This is the first gear after a small toy motor running at about 9,000 rpm. It must stay on a knurled 2 mm steel shaft that stands 9.5 mm out of the motor's front face; a wall and the motor's boss fill the first 1.4 mm and 1.6 mm of that. The knurl stands 0.1 mm proud of the shaft. It drives a 30-tooth acetal crown gear, module 0.5 and 20 degrees, at 3:1. The crown's teeth lie between 4.5 and 5.8 mm from the motor's face, with their tips 2.3 mm and their root face 3.3 mm from the shaft's axis. Stalled, the motor gives 3.1 mN m. Each toy has two, so we need 200,000 a year. They run greased, in a closed case.

A ratio of 3:1 against 30 teeth leaves ten, few enough for the tooth roots to be undercut. Shifting the profile outward by 0.3 module thickens them. The tips are trimmed to 0.9 module, which gives 6.2 mm across and leaves 0.2 mm to the crown's root face.

The stall load is small, 3.1 / 2.5 = 1.2 N at the teeth, so moulded nylon is enough. It also runs well against acetal, and it stretches over a knurl without cracking as readily as a stiffer plastic.

The bore is 1.97 mm for the press, with a lead-in at each end so that either end can go on first. About 1 mm of nylon remains between bore and tooth root.

A length of 5 mm covers the crown's 1.3 mm band of teeth with room for error in how far it is pressed on, and gives the knurl a long grip.

The model, in build123d:

```python
"""Motor pinion. Its end at z = 0 stands 3 mm out from the motor's front face, and z points away from the motor."""

import math
from functools import cache
from build123d import *

KNURL_PRESS = 0.03
MODULE = 0.5
PRESSURE = math.radians(20)
BACKLASH = 0.06
PINION = (10, 0.3)
PIN_D = 2
PINION_L = 5


def polar(r, degrees, about=(0, 0)):
    return about[0] + r * math.cos(math.radians(degrees)), about[1] + r * math.sin(math.radians(degrees))


def base_radius(gear):
    return MODULE * gear[0] / 2 * math.cos(PRESSURE)


def half_tooth(gear, radius):
    """Half the angle that an involute tooth takes up at that radius."""
    involute = lambda angle: math.tan(angle) - angle
    teeth, shift = gear
    return (math.pi / 2 + 2 * shift * math.tan(PRESSURE) - BACKLASH / MODULE) / teeth + involute(PRESSURE) - involute(math.acos(min(base_radius(gear) / radius, 1)))


def tip_radius(gear):
    return MODULE * (gear[0] / 2 + gear[1] + (0.9 if gear == PINION else 1))


@cache
def teeth(gear):
    """The outline of a spur gear, with a tooth on its x axis."""
    tip, root = tip_radius(gear), MODULE * (gear[0] / 2 + gear[1] - 1.25)
    start = max(base_radius(gear), root)
    flank = lambda radius, way: polar(radius, way * math.degrees(half_tooth(gear, radius)))
    with BuildSketch() as tooth:
        with BuildLine():
            for way in (1, -1):
                ThreePointArc(flank(start, way), flank(0.55 * start + 0.45 * tip, way), flank(tip, way))
            ThreePointArc(flank(tip, 1), (tip, 0), flank(tip, -1))
            Polyline(flank(start, 1), (root / 2, flank(start, 1)[1]), (root / 2, flank(start, -1)[1]), flank(start, -1))
        make_face()
    with BuildSketch() as outline:
        Circle(root)
        with PolarLocations(0, gear[0]):
            add(tooth.sketch)
    return outline.sketch


def spur(gear, z0, z1):
    extrude(Pos(0, 0, z0) * teeth(gear), amount=z1 - z0, dir=(0, 0, 1))


def bore(z0, z1, d=PIN_D + 0.15):
    """A bore with a lead-in at each end."""
    with BuildSketch(Plane.XZ) as section:
        Polygon((0, z0), (d / 2 + 0.2, z0), (d / 2, z0 + 0.3), (d / 2, z1 - 0.3), (d / 2 + 0.2, z1), (0, z1), align=None)
    revolve(section.sketch, Axis.Z, mode=Mode.SUBTRACT)


with BuildPart() as part:
    spur(PINION, 0, PINION_L)
    bore(0, PINION_L, PIN_D - KNURL_PRESS)

result = part.part
```
